- Compound gear that takes a servo motor's speed down 5:1 and passes it on to the next wheel.
- Datum: the fixed face it stands on, z 0. It turns on a steel pin of 1.5 mm.
- Driven by a motor pinion 9 mm away: 10 teeth, module 0.3, 20 degrees, profile shift +0.4, from z −0.5 to 2.1.
- Drives a wheel 9 mm away on the same side: 50 teeth, module 0.3, 20 degrees, shift −0.4, from z 1.6 to 4.0.
- Another gear on the same pin stands on its upper end at z 4.4.
- A fixed flat face stands 7.75 mm from the axis. The gear must drop past it from above.
- 2,200 rpm running free; 0.022 N m at stall.
- Greased, in damp air. 20,000 a year.

It runs fast but carries little: 0.022 N m on a 1.5 mm pitch radius is 15 N. Acetal slides well on steel and takes that; I estimate 47 MPa at the pinion's root against a yield of 65, still to be tested.

The motor pinion and the 5:1 ratio call for 50 teeth with a shift of −0.4. The tips reach 7.68 mm and just pass the fixed face. The wheel is 1.2 mm thick, so it stays 0.4 below the next wheel. Above it a 10-tooth pinion with a shift of +0.4 runs on to 4.4 mm and overlaps its mate by 0.4 at each end.

It is injection moulded with both tooth sets and the bore in the same mould half, so they run true to each other. Three gates fill the web evenly. The bore is then reamed to 1.55 mm, with a 0.3 mm lead-in at the foot.

The model, in FreeCAD:

```python
"""First gear."""

import math
import FreeCAD as App
import Part
from FreeCAD import Vector

LEAD_IN = 0.3  # chamfer at seats and bores
MOTOR_MESH = (0.3, 10, 50, 0.4, 20, 0.06)  # module, teeth of pinion and wheel, profile shift (minus on the wheel), pressure angle, backlash
SECOND_MESH = (0.3, 10, 50, 0.4, 20, 0.06)
DECK_Z = 25.1
END_PLAY = 0.2  # of each gear along its axis
GEAR_GAP = 2 * END_PLAY  # between wheels that pass over each other
FIRST_WHEEL_H = 1.2
SECOND_WHEEL_H = 2.4
FIRST_Z = DECK_Z + 0.3
SECOND_Z = FIRST_Z + FIRST_WHEEL_H + GEAR_GAP
THIRD_Z = SECOND_Z + SECOND_WHEEL_H + GEAR_GAP
FIRST_H = THIRD_Z - FIRST_Z
PIN_BORE = 1.55


def toothed(z, module, teeth, shift, pressure_angle, thinning=0.0, turn=0.0):
    """Involute spur teeth, 2.25 modules deep, with fully rounded roots and the middle of one tooth at the angle turn."""
    alpha, pitch_r, step = math.radians(pressure_angle), module * teeth / 2, 2 * math.pi / teeth
    base_r, tip_r, root_r = pitch_r * math.cos(alpha), pitch_r + module * (1 + shift), pitch_r - module * (1.25 - shift)

    def roll(r):
        return math.acos(min(base_r / r, 1))

    def half_angle(r):
        pitch_half = (math.pi / 2 + 2 * shift * math.tan(alpha) - thinning / module) / teeth
        return pitch_half + math.tan(alpha) - alpha - math.tan(roll(r)) + roll(r)

    def bottom(r):
        """How far down an arc reaches that touches both flanks of a gap at r."""
        gap = step / 2 - half_angle(r)
        return r * (math.cos(roll(r)) - math.sin(gap)) / math.cos(gap + roll(r))

    def at(r, angle):
        return Vector(r * math.cos(angle), r * math.sin(angle), z)

    foot_r = min((root_r + module * k / 200 for k in range(1, 150)), key=lambda r: abs(bottom(r) - root_r))
    radii, foot = [foot_r + (tip_r - foot_r) * f for f in (0, 0.1, 0.2, 0.4, 0.7, 1)], half_angle(foot_r)
    edges = []
    for k in range(teeth):
        middle = math.radians(turn) + k * step
        flanks = []
        for side in (-1, 1):
            flank = Part.BSplineCurve()
            flank.interpolate([at(r, middle + side * half_angle(r)) for r in radii])
            flanks.append(flank.toShape())
        tip = Part.Arc(*[at(tip_r, middle + side * half_angle(tip_r)) for side in (-1, 0, 1)]).toShape()
        root = Part.Arc(at(foot_r, middle + foot), at(root_r, middle + step / 2), at(foot_r, middle + step - foot)).toShape()
        edges += [flanks[0], tip, flanks[1], root]
    return Part.Face(Part.Wire(edges))


def pinion(z, mesh):
    return toothed(z, mesh[0], mesh[1], mesh[3], mesh[4])


def wheel(z, mesh):
    """A wheel of an even count is turned half a pitch, so that a gap faces its pinion's tooth."""
    return toothed(z, mesh[0], mesh[2], -mesh[3], mesh[4], mesh[5], 0 if mesh[2] % 2 else 180 / mesh[2])


def rings(part, z, radius):
    """The whole circles of that radius at that height."""
    circles = [e for e in part.Edges if isinstance(e.Curve, Part.Circle) and e.isClosed()]
    return [e for e in circles if abs(e.CenterOfMass.z - z) < 0.01 and abs(e.Curve.Radius - radius) < 0.01]


gear = wheel(0, MOTOR_MESH).extrude(Vector(0, 0, FIRST_WHEEL_H))
gear = gear.fuse(pinion(FIRST_WHEEL_H, SECOND_MESH).extrude(Vector(0, 0, FIRST_H - FIRST_WHEEL_H))).removeSplitter()
gear = gear.cut(Part.makeCylinder(PIN_BORE / 2, FIRST_H + 2, Vector(0, 0, -1)))
gear = gear.makeChamfer(LEAD_IN, rings(gear, 0, PIN_BORE / 2))

result = gear
Part.show(result)
```
